On the deck of a bait boat, this latch holds a spring-loaded hopper shut and swings aside to free it. It is fixed to an upright 4 mm spindle, knurled at the top, above a 10 mm deck boss whose face, 0.1 mm below the latch, is the datum for height. The hopper's front wall is 12 mm aft of the spindle and 2 mm thick, with its rim 7.2 mm up, pushing upward with 5.3 N; at rest the latch points 30 degrees off straight aft, it opens by 35 degrees more, and when the angler presses the hopper down about its hinge, 160 mm aft of the spindle and 37.5 mm below the rim, the front wall itself must push it aside, outdoors and wet, on 40,000 latches a year.

The rim slides under the latch at every release and the wall slides down past its nose at every closing, so I choose acetal for its low friction and mould it straight onto the knurled spindle, which is held 10.5 mm deep.

In plan it is a teardrop: a heel of 7 mm radius round the spindle and a nose of 3 mm radius centred 15.5 mm out. At rest it reaches 15.5 cos 30° + 3 = 16.4 mm aft, 4.4 mm over the wall's front face. Opened to 65 degrees it reaches 9.6 mm and clears the wall by 2.4 mm.

The nose's underside is flat and holds the rim. Its top is rounded and falls towards the tip, but it is the round tip that works at closing. The wall swings down and forward on its hinge, meets the tip from behind, below the rim, and pushes it forward. The tip's centre lies 15.5 sin 30° = 7.8 mm to one side of the spindle, so that this push turns the latch open.

A solid heel would sink as it cooled. A ring-shaped recess from below leaves about 1.4 mm outside and 1.6 mm round the spindle, and a small pocket lightens the nose.

CAD program (CadQuery, mm):

```python
"""Latch. A teardrop. Its round nose lets the hopper's wall push it aside when the hopper is pressed shut.

z = 0 is the latch's underside, 0.1 above the boss's face; the nose points along x.
FLANGE_TOP, HINGE_Z and LATCH_Z are heights on the boat, and RIM_FRONT is the rim's height above the hinge.
"""

from math import asin, cos, radians, sin, tan
import cadquery as cq

FLANGE_TOP = 118
SHAFT_D = 4
FIXED_LEAF = dict(rise=11, ears=20.5, front=-19, wing=33, aft_wing=True, rows=(-13, 13), screws=28.5, pegs=(13, 19), collar=0)
HINGE_Z = FLANGE_TOP + FIXED_LEAF["rise"]
RIM_FRONT = 37.5
LATCH_Z = 159.4
LATCH_R = 7
NOSE_R = 3
NOSE_REACH = 15.5
NOSE_Z = HINGE_Z + RIM_FRONT + 0.05 - LATCH_Z  # its spring holds the hopper's rim up against the nose
SPINDLE_GRIP = 10.5


def oblong(length, width, radius):
    return cq.Sketch().rect(length, width).vertices().fillet(radius)


def drafted(length, width, radius, z0, z1, draft, x=0.0, y=0.0):
    """A block with round corners that has its sizes at z0 and narrows towards z1."""
    less = abs(z1 - z0) * tan(radians(draft))
    start = oblong(length, width, radius)
    end = oblong(length - 2 * less, width - 2 * less, max(radius - less, 0.3))
    return (
        cq.Workplane("XY", origin=(x, y, z0))
        .placeSketch(start, end.moved(cq.Location(cq.Vector(0, 0, z1 - z0))))
        .loft(ruled=True)
    )


def turned(*profile):
    """A solid of revolution about z from (radius, z) corners."""
    return cq.Workplane("XZ").polyline(profile).close().revolve(360, (0, 0, 0), (0, 1, 0))


slope = asin((LATCH_R - NOSE_R) / NOSE_REACH)
a, b = (LATCH_R * sin(slope), LATCH_R * cos(slope)), (NOSE_REACH + NOSE_R * sin(slope), NOSE_R * cos(slope))
teardrop = (
    cq.Workplane("XY", origin=(0, 0, NOSE_Z))
    .moveTo(-LATCH_R, 0)
    .threePointArc((0, LATCH_R), a)
    .lineTo(*b)
    .threePointArc(
        (NOSE_REACH + NOSE_R * cos(radians(45)), NOSE_R * sin(radians(45))),
        (NOSE_REACH + NOSE_R, 0),
    )
    .close()
    .revolve(180, (0, 0, 0), (1, 0, 0))
)
foot = cq.Workplane("XY").circle(LATCH_R - 0.3).extrude(NOSE_Z, taper=-1)

latch = (
    teardrop.union(foot)
    # cored out from below
    .cut(turned((3.6, 0), (5.3, 0), (5.05, NOSE_Z + 2), (3.85, NOSE_Z + 2)))
    .cut(drafted(3.6, 4.4, 1.2, NOSE_Z, NOSE_Z + 3, 3, 9.2))
    .cut(cq.Workplane("XY").circle(SHAFT_D / 2).extrude(SPINDLE_GRIP))
)

result = latch
```
